This is the glass-side half of a window-cleaning robot's body, 50,000 a year. Measured from the glass, midway between wheel axes at x ±68 mm, the top shell meets it at z 28 on R59.5 ends and a 100 mm waist, with screw bosses at z 48, at (104, 32), (40, −39), (−103, 33), (−104, −32) and (−16, ±38.5); foam seals 80/70 mm across seat at z 21 on each axis, and air enters there through 36 mm, under a duct cover at z 28.5 that bears fan and gearboxes. Screws from below hold the gearboxes at (94, 3), (−94, −3), (47, ±15.5) and (−47, ±15.5), the fan at (9, 33), (27, −29), (−9, −33) and (−27, 29), and the tank at (48, −44), (89, −44) and (112, 24). The tank's filler, at (105, −31), has a plug that is pulled from the glass side, through a well in the floor with a gasket round it. It also holds that tank at z 27.5, 14 mm nozzles at (0, ±52), z 31, a 54 x 20 mm battery at (−68, 34.5), a sounder at (−32, 41), a receiver window at (9, −31.5), a flex clamp at (−101, 16.5) and a safety rope's bar at (−107.5, ±7), z 32, which pulls upward with 400 N.

So many seats at different heights, most of them reached from one side, suit a single moulded tray. I use ABS with a 2.5 mm floor and 1 degree of draft.

A lip 1.6 mm wide and 2 mm high stands inside the shell's foot and locates it. Six towers, 9.6 mm across at the foot, rise to z 48. They are bored from below to within 2.2 mm of their tops, so short screws reach the shell's bosses and no head shows above.

One oval wall, 3 mm thick and 175 x 39 mm inside, joins both air inlets. It stops at z 27.5, which leaves 1 mm for a squeezed gasket under the cover. Each seal sits in a groove of the collar round its wheel.

The rope's 400 N is 200 N at each of its two bosses. Webs 2.2 mm thick lead it from there into the two nearest towers, so the thin floor doesn't carry it alone.

The model, in CadQuery:

```python
"""Chassis."""

import math
import cadquery as cq

AXIS_X = 68  # each wheel axis, from the middle
LOBE_R = 59.5  # the body's round ends
WAIST = 50  # half the width at the middle
FLANK_R = (AXIS_X**2 + WAIST**2 - LOBE_R**2) / (2 * (LOBE_R - WAIST))  # hollow arc that touches both ends
DRAFT = 1
WALL = 2.5
PLAY = 0.15  # between mouldings that nest
SEAM_Z = 28
KNEE_Z = 40.3
LIP_IN, LIP_W, LIP_H = 1.5, 1.6, 2  # the chassis' lip inside the shell's foot
TOWER_R, TOWER_Z, TOWER_D, TOWER_BORE, TOWER_CAP = 48, 48, 9.6, 6.6, 2.2  # screw towers
TOWER_ANGLES = {1: (42, -126), -1: (137, 222)}  # about the far and the cord-end axis
WAIST_TOWER = (-15.8, 38.5)
BOSS_D, SMALL_BOSS_D = 6.4, 5.6
PILOT, SMALL_PILOT, CLEAR, SMALL_CLEAR = 2.3, 2.1, 3.2, 2.9  # for 2.9 and 2.6 thread-forming screws
BAND_Z, BELLY_Z, COLLAR_Z = 23.5, 21, 18.3
FLOOR_Z, LOW_Z = BAND_Z + WALL, BELLY_Z + WALL  # inside of the floor, and of its sunk middle
BAND_ROWS = [(0.9, BAND_Z), (0.1, BAND_Z + 0.8), (0, SEAM_Z)]
BELLY_ROWS = [(1, BELLY_Z), (0.4, BELLY_Z + 0.6), (0.3, SEAM_Z - 1)]
BELLY_FLAT, BELLY_END = 21, 33
COLLAR_R, COLLAR_TIP_R = 44, 42
SEAL_R = 40
SEAL_W = 5
THROAT_R = 18  # air from the wheel into the plenum
PLENUM_R, PLENUM_WALL = 19.5, 3
GASKET_GAP = 1
COVER_Z = 28.5
RIB_T, FLOOR_RIBS = 1.5, {1: (-90, -60, -30, 30, 60, 90), -1: (205, 240, 270)}
DRIVE_TURN = 8  # of each gearbox about its wheel axis
MOUNT_R = 26.4
MOUNT_ANGLES = (-2, 136, 208)
PAD_R = 64.5
FAN_BOSSES = [(34.3, 75), (39.3, -47)]  # radius and angle; each has a twin opposite
TANK_Z = 27.5
TANK_EARS = [(48.5, -114), (50, 29)]
TANK_POST = (49, -64)  # a third screw, in a blind post beside the well, draws the tank down on the filler gasket
FILL_AT = (48.4, -37)
FILL_X = -2.5
WELL_L = 31.6
WELL_W = 8.2
WELL_SHELF = 6.5
STRAP_L = 10
STRAP_PEG = 2.4
NOZZLE_Z = 31
NOZZLE_D = 14
NOZZLE_Y = 52.2
CAP_L = 7.2
FLANGE_L = 19
FLANGE_T = 1.5
FLANGE_Y = NOZZLE_Y - CAP_L
EYE_AT = (9, -31.5)
EYE_L = 16
EYE_W = 9
BATTERY = (54, 20, 23.5)
BATTERY_Y = 34.5
SOUNDER_AT = (-32, 40.8)
SOUNDER_D = 12
FLEX_D = 3.4
ANCHOR_X = -107.5
ANCHOR_Z = 36
ANCHOR_SPAN = 14
ANCHOR_EYE = 8
WEB_T = 2.2
CLAMP_AT = (-101, 16.5)
CLAMP_Z = 35
CLAMP_SPAN = 13
CLAMP_BITE = 0.5
FLEX_Z = CLAMP_Z - FLEX_D / 2 + CLAMP_BITE


def polar(radius, angle, x=0):
    return x + radius * math.cos(math.radians(angle)), radius * math.sin(math.radians(angle))


def slope(height, angle=DRAFT):
    return abs(height) * math.tan(math.radians(angle))


WHEEL_PLACES = [(-AXIS_X, 180 + DRIVE_TURN), (AXIS_X, DRIVE_TURN)]
DRIVE_SCREWS = [polar(MOUNT_R, a + turn, x) for x, turn in WHEEL_PLACES for a in MOUNT_ANGLES]
TOWERS = [polar(TOWER_R, a, side * AXIS_X) for side, angles in TOWER_ANGLES.items() for a in angles] + [(WAIST_TOWER[0], s * WAIST_TOWER[1]) for s in (-1, 1)]
FAN_SCREWS = [polar(r, a + turn) for turn in (0, 180) for r, a in FAN_BOSSES]
TANK_SCREWS = [polar(r, a, AXIS_X) for r, a in (*TANK_EARS, TANK_POST)]
CLAMP_SCREWS = [(CLAMP_AT[0] + s * CLAMP_SPAN / 2, CLAMP_AT[1]) for s in (-1, 1)]
ANCHOR_SCREWS = [(ANCHOR_X, s * ANCHOR_SPAN / 2) for s in (-1, 1)]
AXES = [(-AXIS_X, 0), (AXIS_X, 0)]
FILL_PLACE = polar(*FILL_AT, AXIS_X)
FILL_TURN = FILL_AT[1] + 90


def placed(block, points, turn=0):
    """Copies of a block at those points, turned about Z."""
    return cq.Workplane().newObject(
        [block.val().moved(cq.Location(cq.Vector(x, y, 0), cq.Vector(0, 0, 1), turn)) for x, y in points]
    )


def peg(d, z0, z1, draft=DRAFT):
    """A round boss or hole, d across at z0, that narrows toward z1."""
    height, foot, way = abs(z1 - z0), cq.Vector(0, 0, z0), cq.Vector(0, 0, z1 - z0)
    if draft:
        solid = cq.Solid.makeCone(d / 2, d / 2 - slope(height, draft), height, foot, way)
    else:
        solid = cq.Solid.makeCylinder(d / 2, height, foot, way)
    return cq.Workplane(obj=solid)


def bore(d, z0, z1, draft=0, lead=0):
    """A hole from its mouth at z0, with a lead-in chamfer."""
    hole = peg(d, z0, z1, draft)
    if lead:
        hole = hole.union(peg(d + 2 * lead, z0, z0 + math.copysign(1.2 * lead, z1 - z0), 45))
    return hole


def rib(length, width, z0, z1, draft=DRAFT):
    """A drafted block, length x width at z0."""
    inset = 2 * slope(z1 - z0, draft)
    return (
        cq.Workplane(origin=(0, 0, z0))
        .rect(length, width)
        .workplane(offset=z1 - z0)
        .rect(length - inset, width - inset)
        .loft(ruled=True)
    )


def oval(length, width, z0, z1, draft=DRAFT):
    """A drafted block with round ends, length x width at z0."""
    plane = cq.Plane((0, 0, z0), (1, 0, 0), (0, 0, z1 - z0))
    return cq.Workplane(plane).slot2D(length, width).extrude(abs(z1 - z0), taper=draft)


def web(start, end, z0, z1):
    """A rib from one boss to another."""
    dx, dy = end[0] - start[0], end[1] - start[1]
    middle = (start[0] + dx / 2, start[1] + dy / 2)
    return placed(rib(math.hypot(dx, dy), WEB_T, z0, z1), [middle], math.degrees(math.atan2(dy, dx)))


def turned(points, arc=360, start=0):
    """An XZ profile revolved about Z."""
    return (
        cq.Workplane("XZ")
        .polyline(points)
        .close()
        .revolve(arc, (0, 0, 0), (0, 1, 0))
        .rotate((0, 0, 0), (0, 0, 1), start)
    )


def lobe(rows, side):
    """One round end of the body, as far as the flanks."""
    reach = math.degrees(math.atan2(WAIST + FLANK_R, AXIS_X))
    profile = [(0, rows[0][1]), *[(LOBE_R - o, z) for o, z in rows], (0, rows[-1][1])]
    return turned(profile, 360 - 2 * reach, reach + 90 + side * 90).translate((side * AXIS_X, 0, 0))


def peanut(rows):
    """The body's waisted outline, carried through rows of (inset, height)."""
    z0, z1 = rows[0][1], rows[-1][1]
    centre = WAIST + FLANK_R
    body = (
        cq.Workplane(origin=(0, 0, z0))
        .polyline([(-AXIS_X, 0), (0, -centre), (AXIS_X, 0), (0, centre)])
        .close()
        .extrude(z1 - z0)
    )
    flank = [(0, z0), *[(FLANK_R + o, z) for o, z in rows], (0, z1)]
    for side in (-1, 1):
        body = body.cut(turned(flank, 60, -side * 90 - 30).translate((0, side * centre, 0)))
    for side in (-1, 1):
        body = body.union(lobe(rows, side))
    return body


def across(points):
    """An XZ profile run through the whole width."""
    return cq.Workplane("XZ").polyline(points).close().extrude(PAD_R, both=True)


def nozzle_slot(side):
    """Round seat for a nozzle cap, open toward the seam."""
    r = NOZZLE_D / 2 + PLAY
    origin = (0, side * (FLANGE_Y + PLAY), NOZZLE_Z)
    mouth = (
        cq.Workplane("XZ", origin=origin)
        .polyline([(-r, 0), (r, 0), (r + slope(r, 3), r), (-r - slope(r, 3), r)])
        .close()
        .extrude(-side * CAP_L)
    )
    return cq.Workplane("XZ", origin=origin).circle(r).extrude(-side * CAP_L).union(mouth)


def chassis_room():
    """The tray's hollow: shallow at the rim, sunk over the wheels and across the waist."""
    inside = LIP_IN + LIP_W
    return (
        peanut([(inside + 0.1, LOW_Z), (inside - 0.05, SEAM_Z + LIP_H + 1)])
        .intersect(across([(-BELLY_FLAT, LOW_Z), (BELLY_FLAT, LOW_Z), (BELLY_END - 2, FLOOR_Z), (2 * AXIS_X, FLOOR_Z), (2 * AXIS_X, KNEE_Z), (-2 * AXIS_X, KNEE_Z), (-2 * AXIS_X, FLOOR_Z), (2 - BELLY_END, FLOOR_Z)]))
        .union(placed(peg(2 * (COLLAR_R - 2), FLOOR_Z, LOW_Z, 30), AXES))
    )


anchor_foot = ANCHOR_Z - ANCHOR_EYE / 2
belly = peanut(BELLY_ROWS).intersect(
    across([(-BELLY_FLAT, BELLY_Z), (BELLY_FLAT, BELLY_Z), (BELLY_END, BAND_Z + 0.3), (BELLY_END, SEAM_Z), (-BELLY_END, SEAM_Z), (-BELLY_END, BAND_Z + 0.3)])
    .edges("|Y and <Z")
    .fillet(20)
)

# collars, grooved for the seal
collar = (
    turned([(0, BAND_Z), (COLLAR_R, BAND_Z), (COLLAR_R - 0.2, BELLY_Z - 0.6), (COLLAR_TIP_R, COLLAR_Z), (SEAL_R + 0.2, COLLAR_Z), (SEAL_R + 0.1, BELLY_Z),
            (SEAL_R - SEAL_W - 0.1, BELLY_Z), (SEAL_R - SEAL_W - 0.2, COLLAR_Z), (SEAL_R - SEAL_W - 1.6, COLLAR_Z), (SEAL_R - SEAL_W - 1.7, BELLY_Z), (0, BELLY_Z)])
    .edges(cq.selectors.RadiusNthSelector(-2))
    .fillet(2)
)

chassis = (
    peanut(BAND_ROWS)
    .union(peanut([(LIP_IN, SEAM_Z), (LIP_IN + 0.05, SEAM_Z + LIP_H - 0.4), (LIP_IN + 0.45, SEAM_Z + LIP_H)]))
    .union(belly)
    .union(placed(collar, AXES))
    .cut(chassis_room())
)

# plenum wall
plenum = oval(2 * (AXIS_X + PLENUM_R + PLENUM_WALL), 2 * (PLENUM_R + PLENUM_WALL), LOW_Z, COVER_Z - GASKET_GAP).cut(
    oval(2 * (AXIS_X + PLENUM_R), 2 * PLENUM_R, COVER_Z - GASKET_GAP, LOW_Z)
)
chassis = chassis.union(plenum).union(placed(peg(BOSS_D + 0.6, LOW_Z, COVER_Z), DRIVE_SCREWS))
for x, y in DRIVE_SCREWS:
    if abs(y) > PLENUM_R / 2:
        chassis = chassis.union(placed(rib(4, 3, LOW_Z, COVER_Z - GASKET_GAP), [(x, math.copysign(PLENUM_R - 0.5, y))]))
chassis = chassis.union(placed(peg(TOWER_D - 0.8, LOW_Z - 1, COVER_Z), FAN_SCREWS))
chassis = chassis.union(placed(peg(TOWER_D, LOW_Z, TOWER_Z), TOWERS))
tie = ((TOWERS[-2][0] + FAN_SCREWS[2][0]) / 2, (TOWERS[-2][1] + FAN_SCREWS[2][1]) / 2)
chassis = chassis.union(placed(peg(4, LOW_Z, COVER_Z - 0.5), [tie]))  # ties two bosses that stand close
for side, angles in FLOOR_RIBS.items():
    for angle in angles:
        spot = polar((PLENUM_R + COLLAR_R) / 2, angle, side * AXIS_X)
        chassis = chassis.union(placed(rib(COLLAR_R - PLENUM_R - 4, RIB_T, LOW_Z, FLOOR_Z), [spot], angle))
chassis = chassis.union(placed(peg(TOWER_D - 1, FLOOR_Z, TANK_Z), TANK_SCREWS))
tank_rest = turned([(45, FLOOR_Z), (45 + RIB_T, FLOOR_Z), (45 + RIB_T, TANK_Z), (45, TANK_Z)], 36, TANK_POST[1] - 36)
chassis = chassis.union(tank_rest.translate((AXIS_X, 0, 0)))  # the tank rests on it

# saddle for the flex
chassis = chassis.union(placed(rib(CLAMP_SPAN, WEB_T + 0.4, LOW_Z, CLAMP_Z - 0.3), [CLAMP_AT]))
chassis = chassis.cut(placed(rib(FLEX_D + 0.4, 2 * WEB_T, CLAMP_Z, FLEX_Z - FLEX_D / 2), [CLAMP_AT]))
chassis = chassis.union(placed(peg(ANCHOR_EYE, LOW_Z, anchor_foot), ANCHOR_SCREWS))
chassis = chassis.union(web(*ANCHOR_SCREWS, LOW_Z, FLOOR_Z + 1.5))  # webs lead a fall's jerk into the two nearest towers
for start, end in ((TOWERS[3], ANCHOR_SCREWS[0]), (ANCHOR_SCREWS[1], CLAMP_SCREWS[0]), (CLAMP_SCREWS[0], TOWERS[2])):
    chassis = chassis.union(web(start, end, LOW_Z, anchor_foot - 1))
chassis = chassis.union(placed(peg(SMALL_BOSS_D + 0.4, LOW_Z, CLAMP_Z), CLAMP_SCREWS))

# battery pocket
battery_half = (BATTERY[0] + RIB_T + 1.3) / 2
chassis = (
    chassis
    .union(placed(rib(RIB_T + 0.3, BATTERY[1] - 4, LOW_Z, FLOOR_Z), [(-AXIS_X + i * 14, BATTERY_Y) for i in (-1, 0, 1)]))
    .union(placed(rib(RIB_T + 0.3, 12, LOW_Z, FLOOR_Z + 8), [(-AXIS_X + s * battery_half, BATTERY_Y) for s in (-1, 1)]))
    .union(placed(rib(30, RIB_T + 0.3, LOW_Z, FLOOR_Z + 8), [(-AXIS_X, BATTERY_Y + (BATTERY[1] + RIB_T + 1.3) / 2)]))
)

chassis = (
    chassis
    .union(placed(peg(SOUNDER_D + 3, LOW_Z, FLOOR_Z + 3), [SOUNDER_AT]))
    .cut(placed(bore(SOUNDER_D + 0.1, FLOOR_Z + 3, FLOOR_Z, lead=0.4), [SOUNDER_AT]))
    .cut(placed(bore(4, BELLY_Z, FLOOR_Z, DRAFT), [SOUNDER_AT]))  # the sound leaves toward the glass
)

for side in (-1, 1):  # nozzle cradles
    inner_y = side * (FLANGE_Y - FLANGE_T - PLAY - 0.8)
    outer_y = side * (FLANGE_Y + PLAY + 1.2)
    chassis = (
        chassis
        .union(placed(rib(4, 1.6, LOW_Z, SEAM_Z), [(s * (FLANGE_L - 4) / 2, inner_y) for s in (-1, 1)]))
        .union(placed(rib(3, 2.4, LOW_Z, SEAM_Z), [(s * (FLANGE_L - 1) / 2, outer_y) for s in (-1, 1)]))
        .cut(nozzle_slot(side))
    )

chassis = (
    chassis
    .cut(placed(bore(2 * THROAT_R, LOW_Z, BELLY_Z), AXES))
    .cut(placed(bore(CLEAR, BELLY_Z, COVER_Z), DRIVE_SCREWS))
    .cut(placed(bore(TOWER_BORE - 0.8, BELLY_Z, COVER_Z - TOWER_CAP, DRAFT), FAN_SCREWS))
    .cut(placed(bore(SMALL_CLEAR, BELLY_Z, COVER_Z), FAN_SCREWS))
    .cut(placed(bore(TOWER_BORE, BELLY_Z, TOWER_Z - TOWER_CAP, DRAFT), TOWERS))
    .cut(placed(bore(CLEAR, BAND_Z, TOWER_Z), TOWERS))
    .cut(placed(bore(TOWER_BORE - 1, BAND_Z, TANK_Z - 1.8), TANK_SCREWS))
    .cut(placed(bore(SMALL_CLEAR, BAND_Z, TANK_Z), TANK_SCREWS))
    .cut(placed(bore(SMALL_PILOT + 0.05, CLAMP_Z, FLOOR_Z - 0.8, 0.6, lead=0.3), CLAMP_SCREWS))
    .cut(placed(bore(PILOT + 0.1, anchor_foot, LOW_Z - 0.3, 0.6, lead=0.4), ANCHOR_SCREWS))
    .cut(placed(oval(EYE_L + 0.2, EYE_W + 0.2, LOW_Z, BELLY_Z, 0), [EYE_AT]))
)

well = oval(WELL_L - WELL_SHELF, WELL_W, FLOOR_Z, BAND_Z, 0).translate((WELL_SHELF / 2, 0, 0))
strap_peg = peg(STRAP_PEG, FLOOR_Z, TANK_Z - 0.1).translate((FILL_X - STRAP_L, 0, 0))
chassis = chassis.cut(placed(well, [FILL_PLACE], FILL_TURN))  # a finger gets under the plug's tongue
chassis = chassis.union(placed(strap_peg, [FILL_PLACE], FILL_TURN))

result = chassis
```
